- A joint of a wafer robot's arm turns 370° and must stop 2° past each end. A fixed stop can't allow more than one turn, so this loose part is pushed along a channel first.
- Datum: the joint's vertical axis and the lower link's top face.
- The channel, greased and sealed in, is 14 mm wide on a mean radius of 48 mm, from 5.5 mm below the datum to 5 mm above. Its roof is 2.5 mm thick, with a slot 6.6 mm wide on a mean radius of 51.7 mm.
- Rubber buffers close the channel, their flat faces 79° apart.
- The upper link's lug pushes this part. It is 14° wide, spans radii of 48.5 to 61 mm, and hangs from 18 down to 8.5 mm above the datum.
- The drive peaks at 54 N m. An overrun at full speed pushes with 1.7 kN.
- 200 a year.

The dog needs a foot that stays in the channel and a tooth that the lug can meet through the slot. Both are milled in one piece from 304 plate, which doesn't rust in the joint.

- The tooth is 11° wide. The joint turns 374° between stops, so the dog must travel 374 - 360 + 14 + 11 = 39°. That leaves 79 - 39 = 40° for the foot.
- The foot is therefore about 33 mm long. It is 13.7 mm wide and 10.2 mm high, with 0.3 mm of play. Shut in under the roof, it can't tip when the tooth is pushed.
- The tooth is 6.3 mm thick and ends 17 mm above the datum. It meets the lug over 8.5 x 6.3 = 54 mm². The drive's peak, 54 / 0.0517 = 1.04 kN, presses there with 20 MPa.
- In an overrun, 1.7 kN acts 8 mm above the foot. That bends the tooth's root with 13,700 / 103 = 130 MPa, below the steel's yield of about 205 MPa.

CAD program (FreeCAD, mm):

```python
"""Stop dog. Its foot is shut in the greased channel, so it can't tip"""

import FreeCAD as App
import Part
from FreeCAD import Vector

DOG_R, DOG_W, DOG_ARC, DOG_Z, DOG_PLAY = 48, 14, 40, (-5.5, 5), 0.3  # the joint turns more than once round, so the upper link's lug first shifts the dog along this channel
DOG_TOOTH = 6.6
DOG_TOOTH_ARC = 11
DOG_TOP = 17


def about(middle, size):
    return middle - size / 2, middle + size / 2


def sector(radii, sweep, span):
    """A part of a ring about the z axis, its middle on +x."""
    (r0, r1), (z0, z1) = radii, span
    points = [Vector(r0, 0, z0), Vector(r0, 0, z1), Vector(r1, 0, z1), Vector(r1, 0, z0)]
    profile = Part.Face(Part.makePolygon([*points, points[0]]))
    profile.rotate(Vector(0, 0, 0), Vector(0, 0, 1), -sweep / 2)
    return profile.revolve(Vector(0, 0, 0), Vector(0, 0, 1), sweep)


inside, outside = about(DOG_R, DOG_W - DOG_PLAY)
dog = sector((inside, outside), DOG_ARC, (DOG_Z[0], DOG_TOP))

# Clear the space above the foot, all but the tooth
tooth = sector((outside - DOG_TOOTH + DOG_PLAY, outside + 2), DOG_TOOTH_ARC, (0, DOG_TOP + 2))
above = sector((inside - 1, outside + 1), DOG_ARC + 10, (DOG_Z[1] - DOG_PLAY, DOG_TOP + 1))
dog = dog.cut(above.cut(tooth))

result = dog
Part.show(result)
```
